One side wall of a robot's middle tier gives access to the sockets of the controller inside. Take the middle of its lower edge as datum, with x towards the front. The wall stands between level boards 28 mm apart. Both have mortises 16.5 × 2.7 mm at x = ±19, starting 2.4 mm in from the body's outer side; a tenon may enter 2.5 mm at most. At front and back the wall ends in rebates whose floors are at x = ±32 and which take a 5 mm wall. A USB type B socket, 12 mm wide and 11 mm high, is centred at x = −12.9, 13.1 mm up, and its mouth lies 1.2 mm inside the body's outer face. A supply socket at x = 17.6, 14.1 mm up, ends just behind the wall, and its plug has a grip up to 11 mm across. The controller moves in squarely from inside. Up to 50 N presses from above; 50 walls a year, each worked from one face.

Both sockets have to work with the robot shut, but they sit at different depths, so they get different windows. The USB socket reaches into the wall itself. Its window is 14 × 13 mm, 1 mm clear all round, which lets the controller slide in without exact aim. The supply socket stops short of the wall, so the plug's grip has to come in to it; a 12 mm hole passes the 11 mm grip.

The wall is 5 mm plywood, 64 mm long to reach both rebate floors, and routed with its outside up. Two stub tenons on each long edge, 12 mm wide and 2 mm long, locate it between the level boards. They are cut back to 2.5 mm thick from the outside only, which needs no second set-up and puts them in line with the mortises. Between the windows 17.5 mm of full-height wood remains, ample for 50 N.

The part in CadQuery (millimetres):

```python
"""Port side. The left side of the middle tier, with windows for the controller's USB and supply sockets."""

import math
import cadquery as cq

DEPTH = 70
PLY = 5
MIDDLE_H = 28
CORNER_R = 1.2  # inside corners keep the cutter's round
INNER_Y = DEPTH / 2 - PLY
REBATE = 2
TENON_L, TENON_H, TENON_T, TENON_PITCH = 12, 2, 2.5, 38
TENON_LEAD = 0.5
SIDE_L = 2 * (INNER_Y + REBATE)
PCB = 1.6
STANDOFF_H = 6
UNO_CORNER = (-42.5, -25.2)
USB_Y = 38.1
USB_W = 12
USB_H = 11
USB_ROOM = 1  # round the socket in the left side
BARREL_Y = 7.6
BARREL_RISE = 6.5
BARREL_HOLE = 12  # takes the plug's grip, in the left side
USB_WINDOW = (-UNO_CORNER[1] - USB_Y, STANDOFF_H + PCB + USB_H / 2)
BARREL_WINDOW = (-UNO_CORNER[1] - BARREL_Y, STANDOFF_H + PCB + BARREL_RISE)


def stub_tenon():
    """A tenon pointing along +Y from its shoulder, with rounded roots and a lead at the tip and on each root."""
    half = TENON_L / 2
    root = half + CORNER_R
    start = TENON_LEAD / CORNER_R  # angle the lead takes off the root's round
    middle = (start + math.pi / 2) / 2

    def on_round(angle):
        return root - CORNER_R * math.cos(angle), CORNER_R * (1 - math.sin(angle))

    end_x, end_y = on_round(start)
    mid_x, mid_y = on_round(middle)
    lead_y = CORNER_R + TENON_LEAD
    tip_y = TENON_H - TENON_LEAD
    return (
        cq.Workplane("XY")
        .moveTo(root, 0)
        .threePointArc((mid_x, mid_y), (end_x, end_y))
        .lineTo(half, lead_y)
        .lineTo(half, tip_y)
        .lineTo(half - TENON_LEAD, TENON_H)
        .lineTo(-half + TENON_LEAD, TENON_H)
        .lineTo(-half, tip_y)
        .lineTo(-half, lead_y)
        .lineTo(-end_x, end_y)
        .threePointArc((-mid_x, mid_y), (-root, 0))
        .close()
        .extrude(TENON_T)
    )


def side_blank(height):
    """A side wall, outside up, with two barefaced stub tenons on each edge that meets a level board."""
    wall = cq.Workplane("XY").box(SIDE_L, height, PLY, centered=(True, False, False))
    upper = stub_tenon()
    lower = upper.mirror("XZ")
    for x in (-TENON_PITCH / 2, TENON_PITCH / 2):
        wall = wall.union(upper.translate((x, height, 0)))
        wall = wall.union(lower.translate((x, 0, 0)))
    return wall


usb_window = (
    cq.Workplane("XY")
    .center(*USB_WINDOW)
    .rect(USB_W + 2 * USB_ROOM, USB_H + 2 * USB_ROOM)
    .extrude(PLY)
    .edges("|Z")
    .fillet(CORNER_R)
)
barrel_window = cq.Workplane("XY").center(*BARREL_WINDOW).circle(BARREL_HOLE / 2).extrude(PLY)

result = side_blank(MIDDLE_H).cut(usb_window).cut(barrel_window)
```
